- Insulates the sides of two neighbouring coils from the iron in one slot of a servo motor's stator; 48,000 a year.
- Slot, measured from the motor's axis along the middle of each tooth: between two teeth 8 mm wide and 30 degrees apart, from 32.2 mm at the back of the tooth tips to 40.9 mm at the yoke. Both are flats square to the tooth, so the yoke's two flats meet in the slot's middle, 42.3 mm from the axis. Corners have 0.8 mm radius, the tips beside the mouth 0.3 mm.
- Slot mouth: 2.5 mm wide, opening into a 62 mm bore in which the rotor turns. A winding needle needs 1.5 mm of it.
- Stack: 76 mm long. An end cap on each tooth leaves a space 1.2 mm high at both ends for the liner to overlap it.
- Drive supply 460 V; the winding trips at 155 °C.
- Wire 0.41 mm over its enamel is pulled past the tooth tips 172 times a coil.

Bare iron at the tooth tips is where a needle-wound wire would scrape, so the liner doesn't stop at the slot's walls. It wraps round the tips and into the mouth, ending 0.2 mm short of the bore, clear of the rotor.

A wall of 0.5 mm leaves exactly the needle's 1.5 mm between the two lips. The section is constant, so it is made as a PPSU profile and cut to length; PPSU stays stiff well above 155 °C. A stiff profile also keeps its shape while the coil is wound, which folded paper would not do round the tips.

The length is 78.4 mm: the stack plus 1.2 mm at each end, so that it overlaps the caps and no straight gap leads from wire to iron.

The part in CadQuery (millimetres):

```python
"""Slot liner."""

import math
import cadquery as cq

TEETH, SHEETS, SHEET_T = 12, 152, 0.5
STACK_L = SHEETS * SHEET_T
STATOR_BORE = 62
TOOTH_W, SHOE_AT, YOKE_AT, SLOT_MOUTH, SLOT_R, TIP_R = 8, 32.2, 40.9, 2.5, 0.8, 0.3
LINER_T, LINER_LAP = 0.5, 1.2  # the liners wrap round the tooth tips, and overlap the caps at both ends
LINER_L, LINER_LIP = STACK_L + 2 * LINER_LAP, STATOR_BORE / 2 + 0.2


def lean(height, angle):
    return abs(height) * math.tan(math.radians(angle))


def turned(point, angle):
    (x, y), a = point, math.radians(angle)
    return x * math.cos(a) - y * math.sin(a), x * math.sin(a) + y * math.cos(a)


HALF_PITCH = 180 / TEETH


def prism(corners, length):
    """A prism along z through corners (x, y) or (x, y, radius)."""
    body = cq.Workplane("XY").polyline([c[:2] for c in corners]).close().extrude(length)
    for radius in sorted({c[2] for c in corners if len(c) > 2}):
        spots = [c[:2] for c in corners if c[2:] == (radius,)]
        body = (
            body.edges("|Z")
            .filter(lambda e: any(math.dist(e.Center().toTuple()[:2], s) < 1e-4 for s in spots))
            .fillet(radius)
        )
    return body


def slot_corners(inset=0.0, mouth_at=STATOR_BORE / 2 - 2):
    """One slot whose middle lies along x, inset from the iron: mouth, tip, shoe, flank and yoke, and back on the other side."""
    flank, shoe, yoke, mouth = TOOTH_W / 2 + inset, SHOE_AT + inset, YOKE_AT - inset, SLOT_MOUTH / 2 - inset
    slant = math.cos(math.radians(HALF_PITCH))
    side = [(mouth_at, -mouth), (shoe / slant - lean(mouth, HALF_PITCH), -mouth, TIP_R + inset),
            *[(*turned((x, flank), -HALF_PITCH), SLOT_R - inset) for x in (shoe, yoke)]]
    return side + [(yoke / slant, 0, SLOT_R - inset)] + [(c[0], -c[1], *c[2:]) for c in side[::-1]]


def make_liner():
    """Its lips line the slot's mouth, so that no bare iron faces the wire; resin poured round the wound coils then closes the mouth."""
    return prism(slot_corners(0, LINER_LIP) + slot_corners(LINER_T, LINER_LIP)[::-1], LINER_L)


result = make_liner()
```
